Both halves of a drone's all-moving tailplane turn together on one cross shaft. x is measured sideways from the centreline, with the tailplane level.

- Bearings: bore 6, 3 wide, centred at x ±10.1.
- Drive lever: bore 6, between x 1 and 6, fixed by a 2 mm spring pin that lies fore and aft at x 3.5.
- Tailplane halves: sleeves of bore 6.1 from x ±11.7 out to ±101, each fixed by an upright 2 mm spring pin at x ±60.
- Air load at 30 m/s: 16.5 N on each half, up or down, acting at x ±134.
- Drive torque: 0.8 N m at peak.
- The two halves must share one angle, and the shaft has to slide in from the side through lever and bearings.
- Rain; no upkeep. One per aircraft, 200 a year.

Bending governs. 16.5 N at 124 mm outside a bearing makes 2.0 N m, and with both halves loaded alike it stays the same between the bearings. A solid 6 mm bar has a section modulus of 21 mm³, so it sees just under 100 MPa.

The lever's pin hole lies in that stretch, but it runs fore and aft, along the neutral axis, and costs only about 6% of the section: some 104 MPa. The upright holes at x ±60 leave only 9 mm³. There the sleeve carries part of the bending: it bears on the shaft's end with 16.5 × 122/88 = 23 N, which 40 mm further in makes 0.9 N m, or again about 100 MPa.

Stainless 303 carries this, turns and drills well, and needs no coating. The bar is ground all along to 5.97, so it slides through both 6 mm bearings and the lever. It is 200 long, which supports each half almost to the end of its sleeve, and chamfered ends help it in.

All three 2 mm holes are drilled in one jig, because any twist between them would set the two halves at different angles.

The model, in CadQuery:

```python
"""Tail shaft. Here z runs sideways (the brief's x), y aft and x down."""

import cadquery as cq

TAIL_SHAFT_HALF = 100
TAILPLANE_PIN_X = 60
CRANK_X = 6

TAIL_SHAFT_D, LEVER_THICK = 5.97, 5
LEVER_PIN_X = CRANK_X - LEVER_THICK / 2

h = TAIL_SHAFT_HALF
shaft = (
    cq.Workplane("XZ")
    .polyline([
        (0, -h), (2.5, -h), (TAIL_SHAFT_D / 2, 0.5 - h),
        (TAIL_SHAFT_D / 2, h - 0.5), (2.5, h), (0, h),
    ])
    .close()
    .revolve(360, (0, 0), (0, 1))
)
lever_pin = cq.Workplane("XZ").moveTo(0, LEVER_PIN_X).circle(1).extrude(4, both=True)
tailplane_pins = (
    cq.Workplane("YZ")
    .pushPoints([(0, -TAILPLANE_PIN_X), (0, TAILPLANE_PIN_X)])
    .circle(1)
    .extrude(4, both=True)
)

result = shaft.cut(lever_pin).cut(tailplane_pins)
```
